Lift-off lid for the button recess on top of a delivery robot. Guests should see only the emergency stop; staff lift the lid for the rest. It must not go on the wrong way round.

Datum: centre of the recess floor, rear +y.
- Recess: 200 × 52 mm at the floor, 12 mm corners, walls leaning out 3 degrees.
- The roof around it, which the lid continues, falls from 22 mm above the floor at y = −38 to 10 mm at y = 37.5.
- Stop button at x = 0: head 29 mm across, 29 mm high.
- Push buttons at x = ±36: 19 mm across, 4 mm high.
- Capped socket at x = 63: 21 mm across, 4.5 mm high.
- Magnets, 6 × 3 mm, lie flush in the floor at x = 85 and x = −75.
- A gutter, 3 mm deep at the middle, takes the floor from y = 19 to the rear and sets the rear wall back to y = 27. It falls to both ends and drains spills outside.

People lean on it and spill drinks over it. 1,000 a year.

I continue the roof with a 2.5 mm ABS skin. Moulding suits it: the skin is doubly curved and carries ribs and legs. A 0.6 mm gap at the front and ends lets it drop in freely; at the rear the gutter makes it 1.8 mm.

A leaning hand needs support close by, so the skin stands on six cross ribs, 45 mm long and 1.2 mm at the foot. They are at x = −94, −63, −21, 21, 49 and 94, clear of every button. Their rear ends overhang the gutter, so spills drain past them.

Without the rib at 49, nothing holds the skin for 64 mm between the rib at 21 and the leg at 85. The heel of a hand, 200 N over 40 mm, then bends it there with 200 × (64/4 − 40/8) = 2,200 N mm. The 52 × 2.5 mm section (54 mm³) bears 41 MPa, about where ABS yields. The rib clears button and socket by 2.9 mm each. With it, the widest span beside the stop button is the 42 mm on the left, at 20 MPa.

The rib at −63 also keys the lid. Turned round, it lands on the socket at +63 and the lid won't seat. The magnets miss as well, by 10 mm.

Two 9 mm legs hold 6 × 3 mm magnets in 6.1 mm pockets, directly over those in the floor. No catch can wear or break.

A 35 mm hole leaves 3 mm round the stop button's head, which stays in reach. A push can slide the lid back 1.8 mm, and 1.2 mm is left even then. The edge of a 32 mm hole would lie 0.3 mm under the head, where it can hinder an emergency stop. An 18 mm round notch in the rear edge gives a finger room to lift.

CAD program (CadQuery, mm):

```python
"""Button cover. It stands on six cross ribs. Turned round, it lands on the service socket and its magnets miss.
The origin is the robot's: the centre of the recess floor lies at (0, 178, 986)."""

from math import radians, tan
import cadquery as cq

THIN_WALL = 2.5
DRAFT = 1
RIB_TIP = 1.2
CABINET_HALF, CABINET_FRONT, CABINET_REAR = 186, -166.5, 215.5
DOOR_TOP = 962
LEAF_CORNER = 32
CAP_Z = 876
CAP_ROWS = [  # y, top, shoulder radius, crown
    (CABINET_FRONT, DOOR_TOP, LEAF_CORNER, 0.5), (-130, 979, 37, 2), (-80, 994, 43, 4), (-10, 1006, 49, 6),
    (65, 1010, 50, 6), (140, 1008, 50, 5), (CABINET_REAR, 996, 46, 0.5)]
RECESS_W, RECESS_L, RECESS_Y, RECESS_Z = 200, 52, 178, 986
BUTTON_X = {"stop": 0, "power": 36, "release": -36, "service": 63}
CATCHES = [(x, RECESS_Y) for x in (85, -75)]
COVER_RIBS, COVER_RIB_L = (-94, -BUTTON_X["service"], -21, 21, 49, 94), 45


def lean(height, angle=DRAFT):
    return height * tan(radians(angle))


def level(z):
    return cq.Workplane("XY", origin=(0, 0, z))


def panel(width, length, r=0):
    """A centred rectangle with corners of radius r."""
    sketch = cq.Sketch().rect(width, length)
    return sketch.vertices().fillet(r).reset() if r else sketch


def cones(z, points, d, height, angle=0.6):
    """Drafted pillars, d across at z and growing upwards."""
    cone = cq.Solid.makeCone(d / 2, d / 2 + lean(height, angle), height)
    return cq.Workplane(obj=cq.Compound.makeCompound([cone.moved(cq.Location((x, y, z))) for x, y in points]))


def tapered(base, width, length, r, height, angle=DRAFT):
    """A rounded block, centred on the base point, that grows by the angle on its way up."""
    g = lean(height, angle)
    top = panel(width + 2 * g, length + 2 * g, r and r + g)
    return (
        cq.Workplane("XY")
        .placeSketch(panel(width, length, r), top.moved(cq.Location((0, 0, height))))
        .loft(ruled=True)
        .translate(base)
    )


def cap_section(y, top, corner, crown, inset):
    half, top = CABINET_HALF + 0.3 - inset, top - inset
    high = half - lean(top - crown - CAP_Z)
    arch = (
        cq.Workplane("XZ", origin=(0, y, 0))
        .moveTo(-high, top - crown)
        .lineTo(-half, CAP_Z)
        .lineTo(half, CAP_Z)
        .lineTo(high, top - crown)
        .threePointArc((0, top), (-high, top - crown))
        .close()
    )
    return arch.val().fillet2D(corner - inset, arch.vertices(">Z").vals())


def cap_dome(inset):
    return cq.Workplane(obj=cq.Solid.makeLoft([cap_section(*row, inset) for row in CAP_ROWS]))


def recess(inset):
    return tapered((0, RECESS_Y, RECESS_Z - inset), RECESS_W + 2 * inset, RECESS_L + 2 * inset, 12 + inset, 40, 3)


legs = cones(RECESS_Z, CATCHES, 9, 25)
for x in COVER_RIBS:
    legs = legs.union(tapered((x, RECESS_Y, RECESS_Z), RIB_TIP, COVER_RIB_L, 0, 25, 0.6))
legs = legs.intersect(cap_dome(1))

cover = (
    recess(-0.6)
    .intersect(cap_dome(0))
    .cut(cap_dome(THIN_WALL))
    .union(legs)
    .cut(level(RECESS_Z).pushPoints(CATCHES).circle(6.1 / 2).extrude(3))
    .cut(cones(RECESS_Z, CATCHES, 5, 14, -1))
    # clears the stop's head even when the lid slides back
    .cut(level(RECESS_Z).center(BUTTON_X["stop"], RECESS_Y).circle(35 / 2).extrude(30, both=True))
    .cut(level(RECESS_Z).center(BUTTON_X["service"], RECESS_Y + RECESS_L / 2).circle(18 / 2).extrude(30, both=True))
)

result = cover
```
